The front of a racing quadcopter: it holds two headlights and guards the pilot's camera. Datum: centreline, y toward the tail, z up from the ground, mm.
- Floor: underside at z = 11.9, front edge at y = -101.8; M2.5 nuts in it at (±12.3, -97.3).
- Under the floor, a 1.5 thick sheet reaches forward to y = -103.2 for x within ±8.2, and elsewhere ends at y = -92.8.
- Roof: its upper front edge, 36 wide, lies at y = -95.7, z = 44.5, and can support the plate.
- Camera lens: 13.5 across, its rim 29 from a tilt axis at y = -79, z = 25. It must tilt from level to 15° up, and be stopped soon beyond.
- Headlights: M10 stems, 18 bezels.
- Propeller tips sweep to x = ±38 at z = 44.
- Knock: 50 N anywhere, aft.
- 30,000 a year.

Thirty thousand a year pay for a progressive die, so the nose is one stamping in 1.5 mm aluminium 5052-H32, then anodised.

Two tabs, 6.8 mm wide, bend back under the floor on either side of the sheet there, and take the screws. From the floor's front to the roof's edge the face leans back 14°. It rests on that edge, so a knock does not have to be held by the tabs alone.

The headlights sit 49.6 mm apart in 10.2 mm holes. The plate is 72 mm wide, which leaves the blades about 4 mm. A 50 N knock at a bezel's outer rim bends the section through the hole: 50 x 9 / 5.1 mm³ = 89 MPa, under half of yield; the strips round the slot need testing.

A central slot, 19.4 mm wide and 22.5 mm tall, lets the lens tilt and stops it at both ends. Slits beside the tabs keep the bends from tearing.

The part in CadQuery (millimetres):

```python
"""Nose plate, drawn in its own frame.

The origin is the middle of the front face's lower edge, at y = -105.5, z = 11.4 from the brief's datum.
x points to the aircraft's right, y up the leaning face, and z aft through the sheet; NOSE places the plate on the aircraft.
"""

import math
import cadquery as cq

FLOOR_Z = 13.5
BOARD_T = 1.6
BOARD_Z = FLOOR_Z - BOARD_T
M25_CLEAR = 2.7
NOSE_LEAN, NOSE_Y, NOSE_T, NOSE_BEND_R, NOSE_BEND_Y = 14, -105.5, 1.5, 1.5, 2.8
NOSE_HALF, NOSE_TAB_IN, NOSE_TAB_L = 15.7, 8.9, 8.5  # two tabs bent back under the floor
NOSE_RELIEF = 1.3  # slit beside each tab
NOSE_SIDE = [(18, 8.5, 20), (23.3, 14.8, 0.8), (27, 14.8, 1.5), (28, 16.5, 0.6), (36, 19.5, 10.5), (36, 39.9, 10.5), (20.5, 38, 8), (14, 34.3, 14), (5.5, 33.9, 6), (0, 36, 9)]
EYE_X, EYE_Y, EYE_HOLE = 24.8, 26.7, 10.2
LENS_SLOT_W, LENS_SLOT = 19.4, (5.6, 28.1)
NOSE_WINDOW = [(7.6, 26.5, 0.6), (13.9, 26.5, 0.5), (14.6, 20.3, 9), (20, 16.6, 0.5), (11.3, 11.6, 0.6), (11.3, 22.5, 8)]
NOSE_MOUTH = [(0, -0.7, 8), (7.1, 4.4, 0.6), (6.1, 5.4, 0.6), (0, 3.3, 14)]
NOSE_SCREWS = [(x, -97.3) for x in (-12.3, 12.3)]


def tan(degrees):
    return math.tan(math.radians(degrees))


def flipped(corners):
    return [(-x, y, r) for x, y, r in reversed(corners)]


def both_sides(half):
    return half + flipped([c for c in half if c[0]])


def around(corners):
    return zip(corners[-1:] + corners, corners, corners[1:] + corners[:1])


def turns(corners):
    """Start, middle and end of the arc at each corner."""
    arcs = []
    for before, (x, y, radius), after in around(corners):
        tip = cq.Vector(x, y)
        a, b = (cq.Vector(*before[:2]) - tip).normalized(), (cq.Vector(*after[:2]) - tip).normalized()
        half = a.getAngle(b) / 2
        reach = radius / math.tan(half)
        arcs.append((tip + a * reach, tip + (a + b).normalized() * (radius / math.sin(half) - radius), tip + b * reach))
    return arcs


def rounded(sketch, corners):
    """Draw the closed outline of a list of corners (x, y, radius) on a workplane."""
    arcs = turns(corners)
    sketch = sketch.moveTo(arcs[-1][2].x, arcs[-1][2].y)
    for (start, middle, end), corner in zip(arcs, corners):
        sketch = sketch.lineTo(start.x, start.y)
        if corner[2]:
            sketch = sketch.threePointArc((middle.x, middle.y), (end.x, end.y))
    return sketch.close()


NOSE_Z = BOARD_Z + NOSE_BEND_R - NOSE_BEND_Y * math.cos(math.radians(NOSE_LEAN)) + (NOSE_BEND_R + NOSE_T) * math.sin(math.radians(NOSE_LEAN))
NOSE = cq.Location(cq.Plane(origin=(0, NOSE_Y, NOSE_Z), xDir=(-1, 0, 0), normal=(0, 1, -tan(NOSE_LEAN))))
NOSE_TAB_ROOT = (NOSE * cq.Location((0, NOSE_BEND_Y, NOSE_BEND_R + NOSE_T))).toTuple()[0][1]


def nose_outline(tab_end):
    """The plate's corners, with its two tabs cut off at tab_end."""
    lip, tip = NOSE_TAB_IN - NOSE_RELIEF, 0 if tab_end == NOSE_BEND_Y else 2
    return both_sides([(lip, 0, 0.5), (lip, NOSE_BEND_Y + 0.65, 0.6), (NOSE_TAB_IN, NOSE_BEND_Y + 0.65, 0.6), (NOSE_TAB_IN, tab_end, tip), (NOSE_HALF, tab_end, tip),
                       (NOSE_HALF, NOSE_BEND_Y + 0.3, 0), *NOSE_SIDE])


def nose_mouth():
    return NOSE_MOUTH + flipped(NOSE_MOUTH[1:-1])


outer, bend = NOSE_BEND_R + NOSE_T, 90 + NOSE_LEAN
tab = cq.Plane(NOSE.inverse * cq.Location((0, 0, BOARD_Z - NOSE_T)))
root = NOSE_TAB_ROOT

plate = rounded(cq.Workplane("XY"), nose_outline(NOSE_BEND_Y))
for window in (NOSE_WINDOW, flipped(NOSE_WINDOW), nose_mouth()):
    plate = rounded(plate, window)
plate = (
    plate.moveTo(0, sum(LENS_SLOT) / 2)
    .slot2D(LENS_SLOT[1] - LENS_SLOT[0], LENS_SLOT_W, 90)
    .pushPoints([(-EYE_X, EYE_Y), (EYE_X, EYE_Y)])
    .circle(EYE_HOLE / 2)
    .extrude(NOSE_T)
)

bends = (
    cq.Workplane("XZ", origin=(0, NOSE_BEND_Y, 0))
    .pushPoints([(s * (NOSE_HALF + NOSE_TAB_IN) / 2, NOSE_T / 2) for s in (-1, 1)])
    .rect(NOSE_HALF - NOSE_TAB_IN, NOSE_T)
    .revolve(bend, (0, outer), (-1, outer))
)

leg = [(NOSE_TAB_IN, root, 0), (NOSE_HALF, root, 0), (NOSE_HALF, root + NOSE_TAB_L, 2), (NOSE_TAB_IN, root + NOSE_TAB_L, 2)]
tabs = (
    rounded(rounded(cq.Workplane(tab), leg), flipped(leg))
    .pushPoints(NOSE_SCREWS)
    .circle(M25_CLEAR / 2)
    .extrude(NOSE_T)
)

result = plate.union(bends).union(tabs)
```
